A 2.76 kg drone lands by sliding on its foam belly over grass, grit and the odd stone, several times a day. This part keeps the foam from wearing through. It lies against the belly, which runs about 36 mm above the datum plane and curves up to a nose tip at y = 369, z = 88 (y forward, z up). A camera opening centred at y = 91 has its front rim at y = 123 and must stay clear. We need 300 a year.

The job is abrasion, not stiffness, since the foam behind supports the whole surface. A thin tough skin is enough, and it has to follow a double curve closely to bond well.

I vacuum form it from 1 mm ABS sheet over a copy of the belly and trim it. One simple tool serves 300 a year, where an injection tool for so large a thin shell would cost far more.

The skid starts at y = 124, just ahead of the camera opening. It runs forward and up the nose to z = 54, so it covers the surface that meets the ground first when the nose drops. The trim line at z = 54 stays below the body's widest level, so the shell has no undercut and lifts straight off its tool.

The model, in CadQuery:

```python
"""Belly skid."""

import math
import cadquery as cq

CHORD_Z = 130  # chord plane, and the parting of the wing moulds
SEAM_X = 145  # where a panel meets the body
ROOT_LE, ROOT_TE = 190, -104
UP, DOWN = 0.046, 0.049  # section above and below the chord plane, of the chord
TE_LAND = 3  # thinnest edge that foam beads fill
THRUST_Z = 109
NOSE_Z = 88
PLAN = ((-6, 369, -290, 98, 165, 0.5), (6, 369, -290, 98, 165, 0.5), (19, 367, -256, 98, 175, 0.5), (31, 362, -196, 108, 180, 0.55), (42, 352, -150, 122, 185, 0.68),
        (52, 333, -128, 135, 185, 0.78), (59, 298, -117, 130, 185, 0.82), (66, 244, -111, 112, 185, 0.86), (77, 216, -105, 100, 190, 0.92), (96, 207, -102, 95, 200, 1),
        (120, 201, -99, 92, 210, 1), (SEAM_X, ROOT_LE, ROOT_TE, 88, 206, 1), (195, 168, -114, 84, 198, 1))
PROFILE = ((-300, 143, 75, 60), (-200, 143, 75, 60), (-120, 142, 70, 56), (-40, 142, 66, 54), (20, 147, 55, 57), (90, 150, 34, 60), (160, 145, 35, 60), (240, 135, 36, 64),
           (320, 135, 37, 70), (380, 135, 37, 70))
SPINE = 44  # half width of the back's hump
NOSE_DROP = ((150, 0), (190, 0), (236, 19), (300, CHORD_Z - NOSE_Z), (335, CHORD_Z - NOSE_Z), (400, CHORD_Z - NOSE_Z))
TAIL_DROP = ((-300, CHORD_Z - THRUST_Z), (-190, CHORD_Z - THRUST_Z), (-140, 34), (-100, 24), (-55, 0), (-25, 0))
TAIL_FADE = ((0, 1), (55, 1), (120, 0), (140, 0))
SKID_FROM, SKID_TOP, SKID_T = 124, 54, 1  # belly skid, from the rim of the lens opening forward


def cos(degrees):
    return math.cos(math.radians(degrees))


def faired(rows):
    """The rows with their corners rounded off, as a batten lies."""
    for _ in range(4):
        rows = (rows[0], *(tuple(p + (q - p) * t for p, q in zip(a, b)) for a, b in zip(rows, rows[1:]) for t in (0.25, 0.75)), rows[-1])
    return rows


PLAN, PROFILE, NOSE_DROP, TAIL_DROP, TAIL_FADE = (faired(table) for table in (PLAN, PROFILE, NOSE_DROP, TAIL_DROP, TAIL_FADE))


def along(rows, v):
    k = min(max(sum(row[0] < v for row in rows), 1), len(rows) - 1)
    a, b = rows[k - 1], rows[k]
    t = min(max((v - a[0]) / (b[0] - a[0]), 0), 1)
    return [p + (q - p) * t for p, q in zip(a[1:], b[1:])]


def parting_z(x, y):
    return CHORD_Z - along(NOSE_DROP, y)[0] - along(TAIL_DROP, y)[0] * along(TAIL_FADE, abs(x))[0]


def swell(y, side, front, back, nose, run, blunt, depth):
    """A section's height over (side 1) or under (-1) its middle line: a round nose, and a run-out with a little reflex."""
    a, b = max(1 - (front - y) / (nose * (1 - 0.12 * side)), 0), max(1 - (y - back) / run, 0)
    full = math.sqrt(max(1 - a * a, 0)) * max(1 - b ** (2.6 - 1.1 * blunt - 0.1 * side), 0) ** blunt
    return depth * full + side * TE_LAND / 2 * (front - y) / (front - back)


def body_z(x, y, side):
    crown, keel, belly = along(PROFILE, y)
    mid, chord = parting_z(x, y), ROOT_LE - ROOT_TE
    if side > 0:
        wing = CHORD_Z + UP * chord - along(NOSE_DROP, y)[0] / 2.2
        full = wing + (crown - wing) * math.exp(-((x / SPINE) ** 2))
    else:
        wing = mid - DOWN * chord
        full = wing + (keel - wing) * math.exp(-((x / belly) ** 4))
    return mid + swell(y, side, *along(PLAN, abs(x)), full - mid)


def section_points(x, front, back, height, count=24):
    """From the trailing edge along the underside, round the nose and back over the top."""
    turn = 170 / count
    ys = [(k, front + (back - front) * (1 - cos(k * turn)) / (1 - cos(170))) for k in range(-count, count + 1)]
    return [cq.Vector(x, y, height(x, y, 1 if k > 0 else -1)) for k, y in ys]


def section(points):
    return cq.Wire.assembleEdges([cq.Edge.makeSpline(points, parameters=list(range(len(points)))), cq.Edge.makeLine(points[-1], points[0])])


def block(x0, x1, y0, y1, z0, z1):
    return cq.Workplane("XY").box(x1 - x0, y1 - y0, z1 - z0, centered=False).translate((x0, y0, z0))


def body_form():
    """The blended centre body: sections along the span, closer together where the outline turns fast."""
    xs = [k / 4 for k in range(4 * 170 + 1)]
    run = [0]
    for a, b in zip(xs, xs[1:]):
        shift = sum(abs(p - q) for p, q in zip(along(PLAN, a)[:2], along(PLAN, b)[:2]))
        run.append(run[-1] + math.hypot(b - a, shift / 3))
    half = [xs[min(sum(r <= run[-1] * k / 26 for r in run), len(xs) - 1)] for k in range(1, 27)]
    sections = [section(section_points(x, *along(PLAN, abs(x))[:2], body_z)) for x in (*(-x for x in half[::-1]), 0, *half)]
    return cq.Workplane(obj=cq.Solid.makeLoft(sections))


belly_form = body_form().intersect(block(-70, 70, SKID_FROM - 8, 380, 20, SKID_TOP + 8))

result = (
    belly_form.translate((0, 0, -SKID_T))
    .intersect(block(-80, 80, SKID_FROM, 390, 10, SKID_TOP))
    .cut(belly_form, clean=False)
)
```
